Two long supports carry the drive plate of a probe head on a welded bridge. Each stands on a rib 12 mm wide; the ribs' centre lines are 188 mm apart. The bridge warps in welding, yet the plate must lie flat and return to its place after removal.

- Drive plate: 760 mm long, 20 mm thick, underside 38 mm above the ribs. M10 screws come down at 120 and 340 mm either side of the middle.
- One 8 mm dowel per support, 280 mm from the middle: to the right on one support, to the left on the other.
- Load on each: 540 N down; 1.1 kN up if the head meets an obstacle.
- 60 a year.

Flatness after welding is the real demand, so the top is machined last. A 40 mm square S235 bar is sawn to 760 mm, the length of the plate, drilled and welded along the rib. Then the top of both seats is faced in the finished weldment. Facing takes 2 mm and leaves the 38 mm height.

The bar overhangs the 12 mm rib by 14 mm on each side, which gives room for a fillet weld in both corners. Four M10 threads go straight into the bar; at 1.1 kN they are barely loaded.

Dowel holes are first drilled 7 mm wide at both +280 and −280 mm. Only one is used on each support, and a bar with one hole, turned end for end, would serve the other rib; but with both the piece is symmetrical and can't be welded on the wrong way round.

Welding shifts the bars by more than a dowel allows. So the hole in use is opened and reamed to 7.98 mm, a tight fit, only after facing: through the drive plate, once that is lined up and screwed down. The plate's own hole is then reamed to 8.02 mm, so that the plate lifts off the dowel. The unused hole stays at 7 mm, though the program draws both finished.

The part in FreeCAD (millimetres):

```python
"""Bridge seat."""

import FreeCAD as App
import Part
from FreeCAD import Vector

FACING = 2  # milled off each mounting pad after welding
DOWEL_TIGHT = 7.98
SEAT, SEAT_BOLTS, SEAT_DOWEL = (760, 40, 40 - FACING), (-340, -120, 120, 340), 280
Z = Vector(0, 0, 1)
SIGNS = (-1, 1)


def holes(d, points, way, depth):
    """Holes from each point along a way; a tapped one is at its major diameter."""
    return [Part.makeCylinder(d / 2, depth, p, way) for p in points]


SEAT_DOWELS = [s * SEAT_DOWEL for s in SIGNS]

piece = Part.makeBox(*SEAT, Vector(-SEAT[0] / 2, -SEAT[1] / 2, 0))
piece = piece.cut(holes(10, [Vector(x, 0, 0) for x in SEAT_BOLTS], Z, SEAT[2]))
piece = piece.cut(holes(DOWEL_TIGHT, [Vector(x, 0, 0) for x in SEAT_DOWELS], Z, SEAT[2]))

result = piece
Part.show(result)
```
